- Keeps a climbing robot's limb off the ladder: it bears on the rung when the limb is pushed toward the wall.
- It sits on the front of an aluminium blade, 10 mm wide, which can be tapped.
- The rung is a painted 45 mm tube, its axis level and 55 mm ahead of the blade's front face.
- Hook plates swing past on both sides, their inner faces 12.2 mm apart.
- Up to 150 N of push while sliding about 60 mm along the rung, dry, many times an hour. It must not mark the paint.
- The limb also travels up and down past rungs and may touch one on the way.
- Sixteen a year; it will wear, so it must be easy to change.

Dry sliding on paint calls for a soft, slippery plastic, so the block is acetal, milled from stock. It is 10 mm wide like the blade, which leaves 1.1 mm to each hook plate.

The rung's near side is 32.5 mm from the blade. The block is 31.5 mm deep, so it clears by 1 mm until the limb is pushed in. Its flat face is 16 mm high at the rung. Above and below, the 56 mm long block slopes back 12 mm, so a rung that it meets on the way is led past and not caught.

Two M4 screws, 34 mm apart, hold it. Their heads sit 12 mm from the blade in deep 7.5 mm counterbores, which open in the slopes. The bearing face stays whole, and no steel comes near the rung until the block is long worn out.

The part in CadQuery (millimetres):

```python
"""Rubbing block: x runs from the blade's front face toward the rung, y up and z along the rung, whose axis is at y = 0."""

import cadquery as cq

CLEAR = {3: 3.4, 4: 4.5, 5: 5.5, 6: 6.6, 8: 9}  # clearance holes
RUNG_D = 45
LIMB_Y = -67
SEAT = (-LIMB_Y, 68)  # the rung's centre, ahead of and above a hook's pivot
CHEEK_GAP = 24
BLADE_T = 10
RUB_DEPTH, RUB_LENGTH, RUB_FACE, RUB_BOLTS = SEAT[0] - RUNG_D / 2 - 1 - CHEEK_GAP / 2, 56, 20, (-17, 17)

RUB_SEAT = 12
RUB_COUNTERBORE = 7.5


def make_rubbing_block():
    half = RUB_LENGTH / 2
    return (
        cq.Workplane("XY")
        .workplane(offset=-BLADE_T / 2)
        .polyline([
            (0, -half),
            (RUB_DEPTH - 12, -half),
            (RUB_DEPTH, -RUB_FACE / 2),
            (RUB_DEPTH, RUB_FACE / 2),
            (RUB_DEPTH - 12, half),
            (0, half),
        ])
        .close()
        .extrude(BLADE_T)
        .edges("|Z").edges(">>X[1]").fillet(2)
        .edges("|Z").edges(">X").fillet(6)
        .copyWorkplane(cq.Workplane("YZ", origin=(RUB_DEPTH, 0, 0)))
        .pushPoints([(y, 0) for y in RUB_BOLTS])
        .cboreHole(CLEAR[4], RUB_COUNTERBORE, RUB_DEPTH - RUB_SEAT)
    )


result = make_rubbing_block()
```
